A robotic mower's gear motor sits in a flanged mount that closes a round opening in the side of the chassis. This part seals the joint. Positions are from the motor's axis.

- Chassis side: a flat ring round a 45.6 mm bore, 46.4 mm inside at the chamfered mouth and 51.6 mm outside, with four screw bosses of 8.5 mm at (±23, ±19) mm.
- Mount side: a flat flange of 58 x 54 mm with 6 mm corners, and a spigot of 45.3 mm that enters the opening.
- Four collars on the flange, 7 mm across and 1.2 mm high, surround the screws and meet the bosses. They fix the gap at 1.2 mm.
- It must keep out hose jets (IPX5) and tolerate gearbox grease.
- It is fitted by hand and must not shift while the mount is put in.
- 60,000 a year.

The joint is flat and the gap is fixed, so a plain sheet gasket will do, cut on a steel-rule die. NBR tolerates the grease.

The sheet is 1.5 mm thick. In the 1.2 mm gap it is squeezed by 0.3 mm, or 20 %, however hard the screws are driven.

Four 7.2 mm holes slip over the collars and hold the gasket in place during assembly. They begin 29.8 − 3.6 = 26.2 mm from the axis, outside the chassis ring's 25.8 mm radius, so the sealing band is unbroken. The central hole is 45.6 mm, the same as the bore, and clears the spigot.

The outline is 59.4 x 55.4 mm. It stands 0.7 mm past the flange all round, so the flange lies wholly on rubber even when the cut is slightly off.

The model, in build123d:

```python
"""Motor gasket."""

import math
from build123d import *

def rect(w, h, x=0.0, y=0.0):
    return [(x - w / 2, y - h / 2), (x + w / 2, y - h / 2), (x + w / 2, y + h / 2), (x - w / 2, y + h / 2)]


CUT = Mode.SUBTRACT
SIDES = (1, -1)  # the two signs of x
MOTOR_HOLE = 45.6
PAD_SCREWS = [(23, 19), (23, -19)]
GASKET_FREE = 1.5


def both(points):
    """Each point, and its mirror image across x = 0."""
    return [(s * p[0], *p[1:]) for p in points for s in SIDES]


def grown(points, by):
    """An outline moved outward."""
    flat = [Vector(p[0], p[1]) for p in points]
    turn = math.copysign(1, sum(a.cross(b).Z for a, b in zip(flat, flat[1:] + flat[:1])))
    out = []
    for k, p in enumerate(flat):
        a, b = ((q - r).normalized().cross(Vector(0, 0, turn)) for q, r in ((p, flat[k - 1]), (flat[(k + 1) % len(flat)], p)))
        q = p + (a + b) * (by / (1 + a.dot(b)))
        out.append((q.X, q.Y, *points[k][2:]))
    return out


def outline(points, r=0.0, grow=0.0, plane=Plane.XY):
    """A closed outline with corners of radius r (one, or one for each), grown outward."""
    flat = [Vector(*p) for p in grown(points, grow)]
    turn = sum(a.cross(b).Z for a, b in zip(flat, flat[1:] + flat[:1]))
    corners = []
    for k, p in enumerate(flat):
        a, b = (flat[k - 1] - p).normalized(), (flat[(k + 1) % len(flat)] - p).normalized()
        radius, half = r[k] if isinstance(r, (list, tuple)) else r, math.radians(a.get_angle(b)) / 2
        radius = radius and max(radius + grow * math.copysign(1, b.cross(a).Z * turn), 0.2)
        run = radius / math.tan(half)
        corners.append([p + a * run, p + (a + b).normalized() * (radius / math.sin(half) - radius), p + b * run] if radius else [p])
    edges = []
    for this, following in zip(corners, corners[1:] + corners[:1]):
        if len(this) > 1:
            edges.append(Edge.make_three_point_arc(*this))
        edges.append(Edge.make_line(this[-1], following[0]))
    return plane.from_local_coords(Wire(edges))


def pad_outline(grow):
    x, y = PAD_SCREWS[0]
    return rect(2 * (x + 6 + grow), 2 * (y + 8 + grow))


with BuildPart() as gasket:
    with BuildSketch():
        add(Face(outline(pad_outline(0.7), 6)))
        Circle(MOTOR_HOLE / 2, mode=CUT)
        with Locations(*both(PAD_SCREWS)):
            Circle(3.6, mode=CUT)
    extrude(amount=GASKET_FREE)

result = gasket.part
```
